This is the running surface of a drive wheel on an indoor transport robot. The finished wheel is 200 mm in diameter and no wider than its 50 mm hub.

The aluminium hub, from its middle plane:
- rim 176 mm in diameter, 50 wide
- a raised band on it, 185 mm in diameter and 42 wide
- 18 blind holes in the band, 6 mm across and 4 deep, alternating 10 mm to either side of the middle
- a 40 mm pilot bore, on which the wheel is centred

Each wheel carries about 1.5 kN, and up to 2.3 kN in a hard stop, at up to 1.6 m/s on concrete. The peak torque is 100 Nm. The surface must grip, leave no marks worth mentioning and run true. We need 600 a year.

Grip and wear on concrete under 2.3 kN point to polyurethane, here at 92 Shore A. It is moulded straight on to the hub, so no joint has to be made afterwards. The running face is then turned on a mandrel in the 40 mm pilot bore, which makes it true to the axis the wheel is mounted on.

Over the raised band the tread is only 7.5 mm thick, which keeps it stiff. Beside the band it is 12 mm thick and grips both shoulders, so it can't walk off sideways.

The material also fills the 18 holes. At 100 Nm the force at the band is 100/0.0925 = 1,080 N. If the bond failed, the plugs alone would carry it at 1,080/(18 x 28.3) = 2.1 MPa. The outer edges have a 4 mm radius, so that they don't chip on floor joints.

The part in CadQuery (millimetres):

```python
"""Wheel tread. Polyurethane of 92 Shore A, moulded on to the hub's knurled and drilled rim, then cut true to the pilot bore."""

import cadquery as cq

WHEEL_D = 200
WHEEL_W = 50
HUB_D = 176
HUB_LAND = (185, 42)  # a raised band round the rim keys the tread sideways and keeps it thin and stiff
ANCHOR_D, ANCHOR_DEPTH, ANCHORS, ANCHOR_ROW = 6, 4, 18, 10  # the tread fills holes in that band, in two rows, which key it against the torque


def anchors():
    """The drilled holes in the hub's rim, as solids."""
    hole = (
        cq.Workplane("XZ", origin=(HUB_LAND[0] / 2, 0, 0))
        .polyline([(1, 0), (1, ANCHOR_D / 2), (-ANCHOR_DEPTH, ANCHOR_D / 2), (-ANCHOR_DEPTH - 0.3 * ANCHOR_D, 0)])
        .close()
        .revolve(360, (0, 0), (1, 0))
    )
    return [
        hole.translate((0, 0, ANCHOR_ROW * (-1) ** k)).rotate((0, 0, 0), (0, 0, 1), 360 * k / ANCHORS)
        for k in range(ANCHORS)
    ]


tread = (
    cq.Workplane("XY")
    .cylinder(WHEEL_W, WHEEL_D / 2)
    .edges("%CIRCLE")
    .fillet(4)
    .cut(cq.Workplane("XY").cylinder(2 * WHEEL_W, HUB_D / 2))
    .cut(cq.Workplane("XY").cylinder(HUB_LAND[1], HUB_LAND[0] / 2))
)
for anchor in anchors():
    tread = tread.union(anchor)

result = tread
```
